A robot vacuum's bumper needs a dark front window that hides five infrared sensors but lets them see out; they stand 41 mm above the floor at 0, ±9 and ±41 degrees from the nose, 160 mm from the robot's centre. It must lie flush in the bumper's skin, a cone of 175 mm radius at 20 mm height that leans in by 0.6 degrees, and may take up to 2.5 mm of the 3.4 mm wall between heights 22 and 60 mm. A rubber strip runs below it from 23.5 to 29 mm, out to 73 degrees each side, and the strip's ends should be framed by the same dark face; it goes on from the front, straight backward, takes knocks from a 3.8 kg robot at 0.3 m/s, and 60,000 are needed a year.

The window has to pass infrared, look black and survive knocks of about 0.17 J (½ × 3.8 × 0.3²). I choose dark polycarbonate of an infrared-passing grade, injection moulded in a polished tool, because acrylic would crack sooner.

One band covers all five sensors, so there are no separate lenses to line up. It is 2.2 mm thick, spans about 160 degrees and runs from 31.7 to 54.9 mm high. Its outer face follows the bumper's cone.

At each end a short leg drops to 23.7 mm and frames the end of the rubber strip, with about 5 mm of bumper between them. The band wraps far round the sides, yet it must slide on straight from the front. The legs therefore thin to less than 1 mm toward their front edges, with a flat inner side that doesn't catch. These front edges also lean by 3 degrees, so that the two mould halves shut on a slope there and don't scrape.

The model, in CadQuery:

```python
"""Bumper window."""

import math
import cadquery as cq

WALL = 2.2
DRAFT = 0.6
SLOPE = math.tan(math.radians(DRAFT))
SHUT = 3  # the angle at which steel shuts on steel
SHUT_SLOPE = math.tan(math.radians(SHUT))
SIDES = (1, -1)  # left, right
RADIUS = 175
WAIST = 20
TOP = 77
WINDOW_END, WINDOW_LEG, WINDOW_LOW, WINDOW_SILL, WINDOW_TOP = 30.4, 74.5, 23.5, 31.5, 55
WINDOW_GAP = 0.15  # round the window in its rebate
WINDOW_NOSE = (RADIUS - 0.8) * math.sin(math.radians(WINDOW_LEG))  # the legs thin toward their front edge, so that they slide in

SILL = WINDOW_SILL + WINDOW_GAP
LEG = WINDOW_LEG + math.degrees(WINDOW_GAP / RADIUS)


def skin_radius(z):
    return RADIUS - (z - WAIST) * SLOPE


def band(inner, outer, low, high, start, end):
    """A patch of the side wall between two insets."""
    corners = [(skin_radius(z) - inset, z) for inset, z in ((inner, low), (outer, low), (outer, high), (inner, high))]
    return (
        cq.Workplane("XZ")
        .polyline(corners)
        .close()
        .revolve(end - start, (0, 0), (0, 1))
        .rotate((0, 0, 0), (0, 0, 1), start)
    )


def ahead_of(x):
    return (
        cq.Workplane("XZ")
        .polyline([(x, WAIST), (200, WAIST), (200, TOP), (x + (TOP - WAIST) * SLOPE, TOP)])
        .close()
        .extrude(200, both=True)
    )


def window_shape():
    """The dark window: a long band with a short leg at each end."""
    nose = WINDOW_NOSE + (SILL - WAIST) * SLOPE
    between_legs = (
        cq.Workplane("YZ")
        .polyline([(-WINDOW_NOSE, SILL), (WINDOW_NOSE, SILL), (nose, WAIST), (-nose, WAIST)])
        .close()
        .extrude(200, both=True)
    )
    return (
        band(WALL, 0, WINDOW_LOW + WINDOW_GAP, WINDOW_TOP - WINDOW_GAP, -90, 90)
        .intersect(ahead_of(WINDOW_END + WINDOW_GAP))
        .cut(band(10, -10, WAIST, SILL, -LEG, LEG))
        .cut(between_legs)
    )


def leg_front(s):
    """The front edges of the window's legs lean by 0.4"""
    return (
        cq.Workplane("YZ", origin=(160, 0, 0))
        .polyline([(-s, SILL), (0, SILL), (s * (SILL - WAIST) * SHUT_SLOPE, WAIST), (-s, WAIST)])
        .close()
        .extrude(25)
        .rotate((0, 0, 0), (0, 0, 1), s * LEG)
    )


window = window_shape()
for side in SIDES:
    window = window.cut(leg_front(side))

result = window
```
